Design the claw that pulls a steam steriliser's door shut and holds it. Positions are from its upright shaft, seen from above with the latch shut; "behind" is toward the chamber.

- Shaft: 13.96 mm, with a 5 mm cross hole running left to right. The claw turns between bearing collars 20.2 mm apart, on a 0.5 mm shim.
- Fixed keeper pin: 12 mm, 24 mm behind.
- Opening: 32° anticlockwise, until a 6 mm stop pin at 29.7 left, 9.8 behind.
- Sprung 4.5 mm ball overhead, 19.4 left, 10.3 behind: it must hold both end positions.
- Lock pin: 8 mm, 9.5 left, sprung forward until its tip is 38 behind. It must block the shut claw, and be held back until then.

The claw draws the door in by its last 3.9 mm, against an estimated 310 N from the gasket. Steam then pulls with 5.9 kN, tripled in the proof test, and must not turn it open. 1,500 a year.

The jaw slides on the keeper pin under load, so I cut the claw from 450 HB wear plate. Ground to 19.2 mm, it keeps 0.5 mm of end play. Nickel plating covers it.

**Jaw.** Its flat face lies 30 mm from the shaft, square to the line from shaft to keeper pin. When shut, the pull runs through the shaft's axis and cannot turn the claw. Beyond 8 mm the face slopes away, to catch a door that still stands off.

**Strength.** Beside the throat 11 mm of steel remains, curved from 6 to 17 mm radius. So tight a curve crowds the stress to its inside: the neutral radius is 11 mm / ln(17/6) = 10.56 mm, 0.94 mm short of the middle. At the inner edge that gives 5,880 N / 211 mm² + 5,880 N × 11.5 mm × 4.56 mm / (211 mm² × 0.94 mm × 6 mm) = 287 MPa. The proof test makes it about 860, roughly three quarters of the yield of such plate.

**Lock.** An arc of 44 mm radius holds the lock pin back while the claw turns. It ends in a square step, 4.5 mm left of the axis, and the pin drops more than 5 mm behind it.

**Ends.** Two 3.5 mm dimples, 32° apart at 22 mm radius, take the ball.

CAD program (OpenSCAD, mm):

```openscad
// Claw.

$fn = 96;
eps = 0.01;

LATCH = [339, -47];
KEEPER = [339, -23];
THROW = 32;
SHAFT_D = 14;
KEEPER_D = 12;
CROSS_PIN = 5;
CLAW_T = 19.2;
EYE_R = 11;
CLAW_R = 17;
DETENT_R = 22;
DETENT_ANGLE = 152;
DIMPLE_D = 3.5;
DIMPLE_DEEP = 1.5;
REACH = KEEPER[1] - LATCH[1];
SHIELD_R = 44;
SHIELD_END = 19.5;
STEP_X = -4.5;
LOCK_IN = 6;

r = KEEPER_D / 2;
jaw = REACH + r;
floor_y = SHIELD_R - LOCK_IN - 0.5;
root = polar(-EYE_R, 14);
tail = polar(DETENT_R + 4, DETENT_ANGLE + 10);

function polar(radius, angle) = radius * [cos(angle), sin(angle)];

function arc(radius, from, to, steps = 32) =
    [for (i = [0:steps]) polar(radius, from + (to - from) * i / steps)];

// Blind hole that ends in the drill's point, down from z = 0.
module drilled(d, depth) {
    rotate_extrude()
        polygon([[0, -depth - 0.3 * d], [d / 2, -depth], [d / 2, eps], [0, eps]]);
}

module profile() {
    difference() {
        union() {
            intersection() {
                translate([0, REACH]) circle(CLAW_R);
                translate([-CLAW_R, 0]) square([CLAW_R, floor_y]);
            }
            polygon(concat(
                [
                    [STEP_X, floor_y],
                    [-CLAW_R + 1, REACH],
                    tail + [2, 6],
                    tail,
                    root,
                    [EYE_R, 0],
                    [EYE_R, REACH - r - 5.5],
                    [5, REACH - r - 1.5],
                    [0, REACH - r],
                    [0, jaw],
                    [EYE_R - 3, jaw],
                    [EYE_R - 0.5, jaw + 1]
                ],
                arc(SHIELD_R, 90 - SHIELD_END, acos(STEP_X / SHIELD_R))
            ));
            circle(EYE_R);
        }
        translate([0, REACH]) circle(r);
    }
}

difference() {
    linear_extrude(height = CLAW_T, center = true) profile();

    cylinder(d = SHAFT_D, h = CLAW_T + 2 * eps, center = true);

    translate([EYE_R + eps, 0, 0])
        rotate([0, -90, 0])
            cylinder(d = CROSS_PIN, h = 3 * EYE_R + eps);

    for (a = [0, THROW])
        rotate([0, 0, DETENT_ANGLE - a])
            translate([DETENT_R, 0, CLAW_T / 2])
                drilled(DIMPLE_D, DIMPLE_DEEP);
}
```
